Inside a small solar panel, this conductor joins each cell to the next in its row.

- The cells are 101.6 mm long and 0.2 mm thick. They lie in one plane, end to end, with gaps of 1.6 mm.
- Minus is on top and plus underneath. The part links the top of one cell to the underside of the next.
- Fine fingers on the top lead the current to the cell's middle line, along the middle 80 mm of its length.
- Current is 1 A, and each cell gives only 0.5 V.
- The film under the cells is 0.25 mm thick before it melts, and the part must sink into it.
- The part shades the cell, so it should be narrow.
- It is soldered to cells that crack easily.
- 40,000 a year.

At half a volt per cell, every hundredth of a volt counts, so the conductor is copper, tinned for soldering. A flat section of 2.5 x 0.15 mm shades a strip only 2.5 mm wide and sinks into the 0.25 mm film with 0.1 mm to spare. Over the whole length its resistance is about 9 milliohms, which costs at most 9 mV at 1 A.

The fingers deliver current along 80 mm of the cell. The ribbon covers 97 of its 101.6 mm, so it meets them all. It does the same under the next cell, and comes to 196 mm in all.

Between the two it has to drop by 0.35 mm: one cell and its own thickness. A joggle 1 mm long does this inside the 1.6 mm gap, so the slope doesn't press on either cell's edge. It is formed before soldering, with a bend radius of 0.5 mm, so the cells needn't bend it.

The part in CadQuery (millimetres):

```python
"""Series ribbon."""

import math
import cadquery as cq

CELL_T = 0.2
CELL_GAP = 1.6
RIBBON_W, RIBBON_T, RIBBON_R, RIBBON_LAP, JOGGLE = 2.5, 0.15, 0.5, 97, 1
UNDER, OVER = RIBBON_T / 2, 1.5 * RIBBON_T + CELL_T

HALF_T = RIBBON_T / 2
END = CELL_GAP / 2 + RIBBON_LAP
MITRE = HALF_T * math.tan(math.atan2(OVER - UNDER, JOGGLE) / 2)

# corners of the joggle, on the upper and lower faces of the strip
OVER_TOP = (-JOGGLE / 2 + MITRE, OVER + HALF_T)
OVER_BOTTOM = (-JOGGLE / 2 - MITRE, OVER - HALF_T)
UNDER_TOP = (JOGGLE / 2 + MITRE, UNDER + HALF_T)
UNDER_BOTTOM = (JOGGLE / 2 - MITRE, UNDER - HALF_T)

ribbon = (
    cq.Workplane("XZ")
    .polyline([
        (-END, OVER + HALF_T), OVER_TOP, UNDER_TOP, (END, UNDER + HALF_T),
        (END, UNDER - HALF_T), UNDER_BOTTOM, OVER_BOTTOM, (-END, OVER - HALF_T),
    ])
    .close()
    .extrude(RIBBON_W / 2, both=True)
)

# RIBBON_R is the bend radius of the middle line
for (x, z), radius in [
    (OVER_TOP, RIBBON_R + HALF_T),
    (OVER_BOTTOM, RIBBON_R - HALF_T),
    (UNDER_TOP, RIBBON_R - HALF_T),
    (UNDER_BOTTOM, RIBBON_R + HALF_T),
]:
    ribbon = ribbon.edges("|Y").edges(cq.selectors.NearestToPointSelector((x, 0, z))).fillet(radius)

result = ribbon
```
